Around the power button of a children's robot sits a trim ring that also keeps the button's light guide from coming out forwards. Measured along the button's axis from the chest's surface, it goes into a round recess of 34.1 mm whose floor lies 3.4 mm deep and has a 26 mm hole. The light guide is 21.2 mm across where it passes through, and widens to 24.9 mm at 1.3 mm deep. A thumb may press on the ring with 30 N, and small fingers should find no sharp edge. It is used indoors and wiped with a damp cloth; 5,000 are needed a year.

One turned-looking section does both jobs, so this is a plain ring in ABS, moulded along its axis without slides. Outside it is 34 mm, which leaves 0.1 mm in the recess for an easy fit before gluing. The bore of 21.4 mm clears the light guide by 0.1 mm a side.

The underside slopes outward from 1.0 mm deep at the bore and covers the guide's wider shoulder with less than 0.1 mm of play. The guide therefore cannot come forward once the ring is glued in.

A skirt 1.65 mm thick stands on the recess's floor. Under a 30 N thumb its foot carries 30 / 168 mm² = 0.2 MPa, so strength does not set the section. The front is an arc that rises from the chest to 1.2 mm proud at the bore, which leads a finger to the button without an edge at the rim.

CAD program (FreeCAD, mm):

```python
"""Button surround."""

import FreeCAD as App
import Part
from FreeCAD import Vector

SURROUND_R = 17
RING_R = 10.6
RING_TOP = 1.3
SURROUND_SEAT = -3.4
RING_STEP = -1.1
CONE_TOP = -1.5

crown, edge = Vector(RING_R + 0.1, 0, RING_TOP - 0.1), Vector(SURROUND_R - 0.05, 0, -0.4)
outline = Part.makePolygon([
    crown,
    Vector(RING_R + 0.1, 0, RING_STEP + 0.1),
    Vector(SURROUND_R - 1.7, 0, CONE_TOP - 0.1),
    Vector(SURROUND_R - 1.65, 0, SURROUND_SEAT),
    Vector(SURROUND_R, 0, SURROUND_SEAT),
    edge,
])
arc = Part.Arc(edge, Vector(SURROUND_R - 2.5, 0, 0.75), crown).toShape()
profile = Part.Face(Part.Wire(outline.Edges + [arc]))
surround = profile.revolve(Vector(0, 0, 0), Vector(0, 0, 1), 360)

result = surround
Part.show(result)
```
